- Job: the base of a 1 kg tracked robot. It carries two gear motors, two idler wheels, a battery box and an upper deck. 2,000 a year, used indoors.
- Datum: middle of the top face; x to the rear, y right, z up.
- Upper deck: four M3 standoffs at x ±62.5, y ±27.5.
- Axles: x ±56, z −20.2. Motors at right front and left rear, idlers at the other two corners.
- Motor, inside: 33 mm gearbox, 7 mm boss round the shaft, three M3 threads on a 26 mm circle centred 7 mm from the shaft toward mid-length, one of them pointing that way.
- Idler: M4 bolt, needing 4 mm of adjustment along x; its sleeve seats at y ±36.
- Battery box: 89 × 43 mm, centred at x 20.5; it must stay put, yet lift out rearward by hand. Foam strips under the upper deck, squeezed from 10 to 7 mm, press it down and give way when it is lifted.
- Four motor wires rise near x −44.5, y 0.
- Load: 2.5 N of weight per wheel, and up to 23 N along x at an idler when its track's motor stalls; both act 26.5 mm outside the seat.
- Room: y ±41, and down to z −39.

Both axle lines, the deck and the battery need one stiff base, so I fold a channel from 1.5 mm 5052-H32 sheet, which takes a 1.5 mm inside radius. Turret punching needs no blanking die at 2,000 a year.

The flanges are 13.5 mm deep and drop to 35 mm only at the wheels, in lobes 42 mm long for the motors and 30 mm for the idlers. A stalled track's 23 N at 26.5 mm twists the idler lobe with 610 N mm. Across its slot 21.7 mm of sheet is left, so the shear stress is about 3 × 610 / (21.7 × 1.5²) = 37 MPa.

The idler's slot is 4.3 mm wide with 4 mm between its end centres. A 13 mm hole passes the motor wires.

Six bridges, 2 mm high, are formed up from the top and fence the battery box in with 0.4 mm of play. The box clears the rear one when lifted just over 2 mm.

The model, in build123d:

```python
"""Chassis. A channel whose top lies on z = 0."""

import math
from build123d import *

M3_HOLE = 3.4
PITCH = 8
TEETH = 20
RUN_LINKS = 14  # in each straight run
PITCH_R = PITCH / 2 / math.sin(math.pi / TEETH)
GROUSER_H = 3.2
WHEELBASE = RUN_LINKS * PITCH
AXLE_Z = PITCH_R + GROUSER_H
DECK_L, DECK_W = 143, 72
POST_X = 125
POST_Y = 27.5
MID_X = POST_X / 2
SHEET, BEND_R = 1.5, 1.5
CHASSIS_Z = 49
SKIRT, LOBE = 13.5, 35  # depth of the flanges, and of their lobes
MOTOR_LOBE, IDLER_LOBE, LOBE_R = 42, 30, 6
TENSION, IDLER_SLOT = 4, 4.3  # travel of an idler in its slot, and the slot's width
CHASSIS_SLOTS = [(47, 13.5, 36), (39.5, 28, 32)]  # from the middle, across, length
WIRE_HOLE_X, WIRE_HOLE_D = 44.5, 13
SHAFT_OFF = 7
MOTOR_PCD = 26
MOTOR_BOSS_HOLE = 7.4
MOTOR_HOLES = [(SHAFT_OFF + MOTOR_PCD / 2 * math.cos(math.radians(a)), MOTOR_PCD / 2 * math.sin(math.radians(a))) for a in (0, 120, 240)]
BATTERY, BATTERY_X = (89, 43, 23), 83
STOP_L, STOP_W, STOP_H, STOP_PLAY, STOP_STEP = 14, 3, 2, 0.4, 28  # six bridges in the chassis, clear of its slots, fence the box in
STOP_X, STOP_Y = (size / 2 + STOP_PLAY + STOP_W / 2 for size in BATTERY[:2])
STOPS = [stop for side in (-1, 1) for stop in ((BATTERY_X - MID_X + side * STOP_X, 0, 90), (-STOP_STEP / 2, side * STOP_Y, 0), (STOP_STEP / 2, side * STOP_Y, 0))]
DOWN = (Align.CENTER, Align.CENTER, Align.MAX)


def plus(a, b):
    return a[0] + b[0], a[1] + b[1]


def holes(d, *places):
    with Locations(*places):
        Circle(d / 2, mode=Mode.SUBTRACT)


def patch(x0, x1, y0, y1, radius=0, mode=Mode.ADD):
    with Locations(((x0 + x1) / 2, (y0 + y1) / 2)):
        if radius:
            RectangleRounded(abs(x1 - x0), abs(y1 - y0), radius, mode=mode)
        else:
            Rectangle(abs(x1 - x0), abs(y1 - y0), mode=mode)


def chassis_holes():
    """The openings in the chassis' top, about its middle."""
    with BuildSketch() as openings:
        with GridLocations(POST_X, 2 * POST_Y, 2, 2):
            Circle(M3_HOLE / 2)
        for x, y, length in CHASSIS_SLOTS:
            with GridLocations(2 * x, 2 * y, 2, 2):
                SlotOverall(length, M3_HOLE)
        with GridLocations(2 * WIRE_HOLE_X, 0, 2, 1):
            Circle(WIRE_HOLE_D / 2)
    return openings.sketch


def chassis_flange():
    """The right flange, x along the chassis and y down from its top: the motor in front, the idler behind."""
    end, axle = DECK_L / 2, CHASSIS_Z - AXLE_Z
    with BuildSketch() as flange:
        Polygon((-end, 0), (end, 0), (end, LOBE), (end - IDLER_LOBE, LOBE), (end - IDLER_LOBE, SKIRT), (MOTOR_LOBE - end, SKIRT), (MOTOR_LOBE - end, LOBE), (-end, LOBE), align=None)
        fillet([v for v in flange.vertices() if v.Y > 1], LOBE_R)
        holes(MOTOR_BOSS_HOLE, (-WHEELBASE / 2, axle))
        holes(M3_HOLE, *[plus(hole, (-WHEELBASE / 2, axle)) for hole in MOTOR_HOLES])
        with Locations((WHEELBASE / 2, axle)):
            SlotCenterToCenter(TENSION, IDLER_SLOT, mode=Mode.SUBTRACT)
    return flange.sketch


outer, edge = BEND_R + SHEET, DECK_W / 2
with BuildPart() as chassis:
    for side in (-1, 1):
        add(extrude(Plane((0, side * (edge - SHEET), 0), x_dir=(side, 0, 0), z_dir=(0, side, 0)) * chassis_flange(), amount=SHEET, dir=(0, side, 0), mode=Mode.PRIVATE))
    Box(DECK_L, DECK_W, outer, align=DOWN, mode=Mode.SUBTRACT)
    with BuildSketch(Plane.YZ):  # the top and its two bends
        patch(-edge, edge, -LOBE, 0, outer)
        patch(SHEET - edge, edge - SHEET, -LOBE, -SHEET, BEND_R, Mode.SUBTRACT)
        patch(-edge, edge, -LOBE, -outer, mode=Mode.SUBTRACT)
    extrude(amount=DECK_L / 2, both=True)
    extrude(chassis_holes(), amount=-SHEET, mode=Mode.SUBTRACT)
    for drop, mode in ((0, Mode.ADD), (SHEET, Mode.SUBTRACT)):  # the battery box's stops
        with BuildSketch(*[Plane(Location((x, y, -drop), (0, 0, angle)) * Rot(90, 0, 0)) for x, y, angle in STOPS]):
            Trapezoid(STOP_L, STOP_H, 45, align=(Align.CENTER, Align.MIN))
        extrude(amount=STOP_W / 2, both=True, mode=mode)

result = chassis.part
```
